Job: a crosspiece that carries the solar panel of a toy car between and across its two side walls. The panel is 60 mm wide, weighs 12 g and is stuck on with two foam pads, each 17 mm across the car and 14 mm along it, centred 10 mm either side of the middle.

The walls are 3 mm thick, with their middles 21.5 mm either side of the same middle. Each has a notch in its upper edge, 15.6 mm long and 3 mm deep. A tab 6 mm long and 3 mm high stands in the centre of each notch. The top of the crosspiece must be flush with the walls' edges, and its ends must stay under the panel. It is fitted by hand, with wood glue. 20,000 a year.

The notch is 3 mm deep and the top must be flush, so the bearer is 3 mm board: MDF, cut by laser.

It is 15 mm long in the car's direction. That gives the 14 mm pads their full seat and leaves 0.6 mm of play in the notch. The notch therefore doesn't place it; the tabs do, in two slots of 5.9 x 3 mm that are 0.1 mm tight.

Across the car it is 56 mm, so each end stops 2 mm inside the panel's edge. It also reaches 5 mm past the outer face of each wall, which leaves wood outside the slots. A shorter plate that ended at the walls' outer faces would have its slots open at the ends and would tie the walls by glue alone. The corners have a 1 mm radius.

CAD program (CadQuery, mm):

```python
"""Panel bearer."""

import cadquery as cq

T = 3  # MDF, measured for each batch
TAB_TIGHT = 0.1  # a slot is so much shorter than its tab; a trial cut sets the kerf offset to hold this
WALL_X = 21.5  # middle of the board
BEARER_W, BEARER_L, BEARER_R = 56, 15, 1
BEARER_TAB_L = 6


def both_sides(*points):
    return [(side * x, y) for x, y in points for side in (1, -1)]


def slots(tab_length, y):
    """The two slots by which a plate sits on the walls."""
    return (
        cq.Workplane("XY")
        .pushPoints(both_sides((WALL_X, y)))
        .rect(T, tab_length - TAB_TIGHT)
        .extrude(T)
    )


bearer = (
    cq.Workplane("XY")
    .rect(BEARER_W, BEARER_L)
    .extrude(T)
    .edges("|Z")
    .fillet(BEARER_R)
    .cut(slots(BEARER_TAB_L, 0))
)

result = bearer
```
